- Closes the left rear flank of a round floor robot and lets its exhaust air out.
- Datum: the floor under the body's centre; x to the left, y to the rear, z up.
- The outside continues a cylinder of radius 155 mm, from y 0 to y 107.
- Below: a chassis rim at z 26, with a groove from radius 152.4 to 153.75, 2 mm deep and open to the inside.
- Above: a cover at z 66.5, with a groove out to radius 153.75, 2.2 mm deep. It has no inner wall: it opens into a hollow that reaches in to radius 148.2.
- A boss for a 2.2 mm screw stands at x 140, y 30, with its top at z 26.
- An air duct, about 20 × 10 mm inside, ends at x 131, y 63, z 50 and blows outward, 21° toward the rear.
- Nothing thicker than 3 mm may enter.
- Loads: a hand's grip. Indoors, dusty.
- 60,000 a year.

Two grooves keep the panel from moving outward along its length, but both are open to the inside. With the grooves alone, a grip could push the panel in: only the screw ear at y 30 would resist, and the top edge would go 4.2 mm before it met the cover. So six ribs inside the panel, 1.5 mm thick, take the push. Four at the top edge reach in to radius 148.4, 0.2 mm short of the inner side of the cover's hollow. Two at the bottom, at y 2.5 and y 89.5, end 0.2 mm short of two screw posts of the chassis. These posts stand at x 141.7, y 0 and at x 112, y 89.5; they are about 10 mm across and reach up to z 32.5. With these stops, one screw is enough to fix the panel. At 60,000 a year it is an ABS moulding, 2.6 mm thick.

Tongues 1.2 mm thick stand at the top and bottom edges. They are set in from the outside, so the visible face stays flush at radius 155 and covers both joints.

Seven slots, 2 mm wide and 16 mm high, lie in front of the duct from y 55 to y 81. The spread toward the rear follows the slanting jet. Together they open about 220 mm², a little more than the duct's 200 mm².

The slots are cut parallel to x, not radially, so a mould that opens along x forms them all without slides. The ribs and the screw ear follow the same rule: they taper along x, and the ear's 2.5 mm hole is a slot open at the inner end.

The model, in build123d:

```python
"""Left side panel."""

import math
from build123d import *

DRAFT = 0.6  # on the moulded walls
SMALL_CLEAR = 2.5
RIM = 26
BODY_R = 155
WING_SEAM = 107
HEIGHT = 72
DECK = 66.5
PANEL_R, TONGUE_R = 152.4, 153.6  # inside of a side panel, outside of its tongues
PANEL_SCREW = (140, 30)
RIB_T = 1.5
TOP_RIBS, TOP_RIB_R = (8, 42, 74, 101), 148.4  # y of each, and how far in they reach toward the cover
LOW_RIBS = [(2.5, 146.7), (89.5, 117.3)]  # y, and x of the end at the chassis' screw post
VENTS_Y, VENTS_Z = [56 + 4 * k for k in range(7)], (42, 58)


def polar(radius, angle, centre=(0, 0)):
    return centre[0] + radius * math.cos(math.radians(angle)), centre[1] + radius * math.sin(math.radians(angle))


def outline(*corners, r=0):
    """A polygon; a corner is (x, y) or (x, y, radius)."""
    face = Face(Wire.make_polygon([(c[0], c[1], 0) for c in corners]))
    for c in corners:
        if radius := c[2] if len(c) > 2 else r:
            face = face.fillet_2d(radius, [face.vertices().sort_by_distance((c[0], c[1], 0))[0]])
    return face if face.normal_at().Z > 0 else -face


def rect(x0, x1, y0, y1, r=0):
    return outline((x0, y0), (x1, y0), (x1, y1), (x0, y1), r=r)


def plate(w, h, r=0, at=(0, 0)):
    return rect(at[0] - w / 2, at[0] + w / 2, at[1] - h / 2, at[1] + h / 2, r)


def disc(d, at=(0, 0)):
    return Face(Wire.make_circle(d / 2, Plane((at[0], at[1], 0))))


def link(a, b, da, db=None):
    """Two circles and their tangents."""
    ra, rb = da / 2, (db or da) / 2
    way = math.degrees(math.atan2(b[1] - a[1], b[0] - a[0]))
    spread = math.degrees(math.acos((ra - rb) / math.dist(a, b)))
    p, q, s, t = polar(ra, way + spread, a), polar(ra, way - spread, a), polar(rb, way - spread, b), polar(rb, way + spread, b)
    return Face(Wire([Edge.make_three_point_arc(p, polar(ra, way + 180, a), q), Edge.make_line(q, s), Edge.make_three_point_arc(s, polar(rb, way, b), t), Edge.make_line(t, p)]))


def prism(face, z0, z1, draft=DRAFT):
    """Extrudes a sketch from z0 to z1; it narrows toward z1 by the draft."""
    solid = Solid.extrude(face.moved(Pos(0, 0, z0)), (0, 0, z1 - z0))
    if not draft:
        return solid
    sides = [f for f in solid.faces() if abs(f.normal_at().Z) < 0.01]
    return solid.draft(sides, Plane((0, 0, z0), z_dir=(0, 0, z1 - z0)), draft)


def slab(face, z0, z1):
    return prism(face, z0, z1, 0)


def along_x(face, x0, x1, draft=0):
    """Extrudes a sketch drawn in (y, z)."""
    return prism(face, x0, x1, draft).moved(Plane.YZ.location)


def block(x0, x1, y0, y1, z0, z1):
    return slab(rect(x0, x1, y0, y1), z0, z1)


def rod(d, z0, z1, at=(0, 0)):
    return slab(disc(d, at), z0, z1)


def turned(*points, at=(0, 0), start=0, arc=360):
    """Revolves a section drawn in (radius, z), as corners or as a sketch."""
    section = points[0] if isinstance(points[0], Face) else outline(*points)
    return Solid.revolve(section.moved(Plane.XZ.location), arc, Axis.Z).moved(Pos(at[0], at[1]) * Rot(0, 0, start))


def clipped(shape, by):
    return Part((shape & by).solids())


def cut(*solids):
    add(list(solids), mode=Mode.SUBTRACT)


def keep(solid):
    add(solid, mode=Mode.INTERSECT)


def stop_rib(at, end, low, high):
    """A rib along x, from the panel's inside at y = at to x = end."""
    start = math.sqrt(PANEL_R ** 2 - at ** 2) + 3
    return clipped(along_x(rect(at - RIB_T / 2, at + RIB_T / 2, low, high), start, end, DRAFT), rod(2 * TONGUE_R - 1.2, 0, 100))


vents = True

x, y = PANEL_SCREW
with BuildPart() as panel:
    add(turned((PANEL_R, RIM - 1.8), (TONGUE_R, RIM - 1.8), (TONGUE_R, RIM + 0.1), (BODY_R, RIM + 0.1), (BODY_R, DECK - 0.1), (TONGUE_R, DECK - 0.1), (TONGUE_R, DECK + 2), (PANEL_R, DECK + 2), arc=50))
    keep(block(100, 200, 0.6, WING_SEAM - 0.7, 0, 100))
    add(clipped(along_x(rect(y - 4, y + 4, RIM - 0.14, RIM + 2.34), x + 13, x - 3, DRAFT), rod(2 * TONGUE_R - 0.4, 0, 100)))
    # Ribs that take the inward push of a grip
    for at in TOP_RIBS:
        add(stop_rib(at, math.sqrt(TOP_RIB_R ** 2 - (at - RIB_T / 2) ** 2), DECK - 5, DECK + 1.9))
    for at, end in LOW_RIBS:
        add(stop_rib(at, end, RIM + 0.5, RIM + 8))
    cut(slab(link((x - 6, y), (x, y), SMALL_CLEAR), 0, HEIGHT))
    if vents:
        cut(*[along_x(plate(2, VENTS_Z[1] - VENTS_Z[0], 0.9, (at, sum(VENTS_Z) / 2)), 120, 160) for at in VENTS_Y])

result = panel.part
```
